Our video radio hangs under the deck of a sealed crawler hull, where no outside air reaches it, and makes 3 W. I want a part that holds it up and spreads its heat into the air inside.

Datum is the middle of the radio's top face, which is 78 x 30. The radio has four M3 threads in that face at ±32 along and ±9 across. The deck offers four posts, 8 in diameter, with M3 threads at ±22 along and ±19 across. Their ends must stand 2 above the radio's face. Above the part there is 7 of air to the deck. Sideways, stay inside 94 x 60.

The radio weighs 68 g, and the crawler bumps over pipe joints. One per crawler, 100 a year.

A flat plate does both jobs: the radio's threads and the deck's posts are all reached from one plane, 2 mm apart, so 2 mm sheet fills the space exactly and nothing has to be bent.

I make it 84 x 47 mm. The length covers the radio with 3 mm to spare at each end. The width takes in the posts at ±19 with 4.5 mm of metal outside their centres. Its upper side, 84 × 47 mm less the four posts, offers about 37 cm² to the air, and about 16 cm² of the underside stays free round the radio, against the 23 cm² of the radio's own top. The radio's temperature in the closed hull is still to be tested.

All eight holes are 3.4 mm, for M3. The radio's screws go in from above and the posts' from below, so the radio is fixed to the plate first and the pair then goes up as one. Laser-cut 5052 resists damp without a coating, and bare metal gives the radio good contact.

The part in CadQuery (millimetres):

```python
"""Radio heat spreader."""

import cadquery as cq

SPREADER_T = 2
RADIO_PLATE = (84, 47)
RADIO_HOLES = [(x, y) for x in (-32, 32) for y in (-9, 9)]
RADIO_POSTS = [(x, y) for x in (-22, 22) for y in (-19, 19)]
CLEAR = {2: 2.3, 2.5: 2.9, 3: 3.4, 4: 4.5}


def plate(length, width, radius, thickness, holes, d):
    return (
        cq.Workplane("XY")
        .box(length, width, thickness, centered=(True, True, False))
        .edges("|Z")
        .fillet(radius)
        .faces(">Z")
        .workplane(origin=(0, 0, thickness))
        .pushPoints(holes)
        .hole(d)
    )


result = plate(*RADIO_PLATE, 4, SPREADER_T, RADIO_HOLES + RADIO_POSTS, CLEAR[3])
```
